A desk toy walks on twelve bare wire legs, which would slip and scratch. Each needs a foot: 720,000 a year.

- Leg: steel wire, 1.2 mm in diameter. After its hip bend it runs straight for 4.8 mm, turns 112 degrees at a centre-line radius of 2.0 mm, and ends after a further 3.0 mm.
- The wire's tip is 16.7 mm from the axle. The leg turns with its knee ahead and its tip trailing.
- Legs on the next axle sweep toward these from 45 mm away. Between them crosses the square winding arbor, 23.0 mm from each axle, whose corners sweep a radius of 1.6 mm. So nothing may reach more than 21 mm from its own axle.
- Load: the toy's whole weight, 0.43 N, on one foot, with a small knock at each step.
- It must grip a polished desk and must not come off when someone pulls it.

Grip and quiet steps ask for a soft material, and a foot that can't be pulled off asks for a shape that locks. The boot is moulded in TPE straight over the bent wire. The 112 degree knee inside it holds it on without glue, and the mould needs no core. The leg lies in the parting face.

The boot is 3.7 mm thick, which puts 1.25 mm of rubber round the wire. Its radius of 1.85 mm stays just under the 2.0 mm bend radius, so the inside of the knee doesn't fold into itself.

The toe ends in a half ball round the wire's tip, on which the foot rolls through its step. This brings the reach to 18.5 mm from the axle, well inside 21 mm. Toward the hip the boot narrows to 3.4 mm, with a rounded lip.

CAD program (build123d, mm):

```python
"""Boot. Moulded over the knee of its leg; the mouth lies at the origin and the shin along +x."""

from math import cos, dist, radians, sin, tan
from build123d import *

def polar(radius, angle, about=(0, 0)):
    return (about[0] + radius * cos(radians(angle)), about[1] + radius * sin(radians(angle)))


LEAD_IN = 0.2
WIRE_D = 1.2
LEG_ROOT_R, PADDLE_L = 1.0, 1.0  # the flattened root that keys a leg in its hub
PADDLE_W, PADDLE_T, PADDLE_RUN_OUT = 1.96 * WIRE_D, 0.4 * WIRE_D, 1.2 * WIRE_D
HIP_R, HIP_ANGLE, HIP_BEND_R = 8.4, 46, 1.4
SHIN_L, KNEE_ANGLE, KNEE_BEND_R, TOE_L = 8.4, 112, 2.0, 6.0  # between the corners of the centre line
BOOT_D, BOOT_MOUTH_D, BOOT_LIP_R = 3.7, 3.4, 0.6
UP = (Align.CENTER, Align.CENTER, Align.MIN)
LOW_CORNER = (Align.MIN, Align.MIN)


class Path:
    """A centre line of straights and arcs, as a bending machine runs it; a positive angle turns left."""

    def __init__(self, start, heading):
        self.at, self.heading, self.moves = start, heading, []

    def feed(self, length):
        self.moves.append((self.at, self.heading, length, 0, 0))
        self.at = polar(length, self.heading, self.at)
        return self

    def bend(self, radius, angle):
        side = 90 if angle > 0 else -90
        self.moves.append((self.at, self.heading, radius * radians(abs(angle)), radius, angle))
        self.at = polar(radius, self.heading + angle - side, polar(radius, self.heading + side, self.at))
        self.heading += angle
        return self

    @property
    def length(self):
        return sum(move[2] for move in self.moves)

    def edges(self, offset=0.0):
        """The line itself, or its parallel on the left."""
        edges = []
        for at, heading, length, radius, angle in self.moves:
            start = polar(offset, heading + 90, at)
            if angle:
                side = 90 if angle > 0 else -90
                centre = polar(radius, heading + side, at)
                points = [polar(dist(centre, start), heading - side + angle * k / 2, centre) for k in range(3)]
                edges.append(Edge.make_three_point_arc(*points))
            else:
                edges.append(Edge.make_line(start, polar(length, heading, start)))
        return edges

    def band(self, thickness):
        """The section of a strip that follows the line."""
        left, right = self.edges(thickness / 2), self.edges(-thickness / 2)
        ends = [Edge.make_line(left[0] @ 0, right[0] @ 0), Edge.make_line(left[-1] @ 1, right[-1] @ 1)]
        return Face(Wire(left + right + ends))


HIP_CUT = HIP_BEND_R * tan(radians(HIP_ANGLE / 2))
KNEE_CUT = KNEE_BEND_R * tan(radians(KNEE_ANGLE / 2))
SHIN_FLAT, TOE_FLAT = SHIN_L - HIP_CUT - KNEE_CUT, TOE_L - KNEE_CUT


def leg_line(start=LEG_ROOT_R):
    line = Path((start, 0), 0).feed(HIP_R - HIP_CUT - start).bend(HIP_BEND_R, HIP_ANGLE)
    return line.feed(SHIN_FLAT).bend(KNEE_BEND_R, -KNEE_ANGLE).feed(TOE_FLAT)


def swept(line, diameter):
    with BuildPart(mode=Mode.PRIVATE) as rod:
        path = Wire(line.edges())
        with BuildSketch(Plane(path @ 0, z_dir=path % 0)):
            Circle(diameter / 2)
        sweep(path=path)
    return rod.part


def make_leg():
    neck = LEG_ROOT_R + PADDLE_L
    with BuildPart() as leg:
        add(swept(leg_line(neck + PADDLE_RUN_OUT), WIRE_D))
        chamfer(leg.faces().filter_by(GeomType.PLANE).sort_by(Axis.X)[-1].edge(), LEAD_IN)
        with BuildSketch(Plane.YZ.offset(neck)) as paddle:
            SlotOverall(PADDLE_W, PADDLE_T)
        with BuildSketch(Plane.YZ.offset(neck + PADDLE_RUN_OUT)):
            Circle(WIRE_D / 2)
        loft(ruled=True)
        extrude(paddle.sketch, amount=-PADDLE_L)
    return leg.part


BOOT_ON_LEG = Location(polar(HIP_CUT, HIP_ANGLE, (HIP_R, 0)), HIP_ANGLE)

toe = Path((SHIN_FLAT, 0), 0).bend(KNEE_BEND_R, -KNEE_ANGLE)
with BuildPart() as boot:
    with Locations(Plane.YZ):
        Cone(BOOT_MOUTH_D / 2, BOOT_D / 2, SHIN_FLAT, align=UP)
    fillet(boot.edges().sort_by(Axis.X)[0], BOOT_LIP_R)
    with BuildSketch(Plane.YZ.offset(SHIN_FLAT)):
        Circle(BOOT_D / 2)
    revolve(axis=Axis((SHIN_FLAT, -KNEE_BEND_R, 0), (0, 0, -1)), revolution_arc=KNEE_ANGLE)
    with BuildSketch(Location(toe.at, toe.heading)):
        Rectangle(TOE_FLAT, BOOT_D / 2, align=LOW_CORNER)
        with BuildLine():
            rim = CenterArc((TOE_FLAT, 0), BOOT_D / 2, 0, 90)
            Polyline(rim @ 0, (TOE_FLAT, 0), rim @ 1)
        make_face()
    revolve(axis=Axis((*toe.at, 0), (*polar(1, toe.heading), 0)))
    add(BOOT_ON_LEG.inverse() * make_leg(), mode=Mode.SUBTRACT)

result = boot.part
```
